A thin plastic shell closes the underside of a motor pod. It hangs on screws that go up into a metal bracket, and plastic creeps if a screw clamps it. This part stands between screw and shell.

- Shell floor: 3 mm thick, with a 7.5 mm hole.
- Bracket: flat face 0.25 mm above the floor's inner side, with an M5 thread.
- Screw: M5 button head, 9.5 mm across, put in from below and tightened fully.
- The shell must be carried but stay free to expand.
- Seen from below and wiped clean.
- 600 a year.

The screw's force must go to the bracket through metal, so this is a flanged sleeve. Its shank is 3.25 long: 3 for the floor and 0.25 for the gap. When the screw is tight the shank stands on the bracket, and the floor keeps 0.25 mm of play above the flange.

The shank is 7 across in the 7.5 hole, which leaves 0.25 all round for expansion. Its 5.3 bore passes the M5 screw. The flange is 11 across and laps the hole's edge by 1.75; it is 2 thick and gives the 9.5 screw head a full seat.

Stainless 303 turns freely from bar and needs no coating where it is wiped. The sleeve is drilled, turned and parted off; a second chucking faces the flange.

The part in CadQuery (millimetres):

```python
"""Shell sleeve. Its screw draws it against the bracket; the shell only rests on its flange, so that no plastic is clamped."""

import cadquery as cq

LEAD = 0.5
SHELL_T = 3
SHELL_GAP = 0.25
SHELL_SLEEVE_D = 7
SHELL_SLEEVE_BORE = 5.3
SHELL_FLANGE = 11
SHELL_FLANGE_T = 2

flange = (
    cq.Workplane("XY")
    .circle(SHELL_FLANGE / 2)
    .extrude(-SHELL_FLANGE_T)
    .faces("<Z")
    .edges()
    .chamfer(LEAD)
)
sleeve = (
    cq.Workplane("XY", origin=(0, 0, -SHELL_FLANGE_T))
    .circle(SHELL_SLEEVE_D / 2)
    .extrude(SHELL_FLANGE_T + SHELL_T + SHELL_GAP)
    .faces(">Z")
    .edges()
    .chamfer(0.2)
)
bore = (
    cq.Workplane("XY", origin=(0, 0, -SHELL_FLANGE_T))
    .circle(SHELL_SLEEVE_BORE / 2)
    .extrude(SHELL_FLANGE_T + SHELL_T + SHELL_GAP)
)

result = flange.union(sleeve).cut(bore)
```
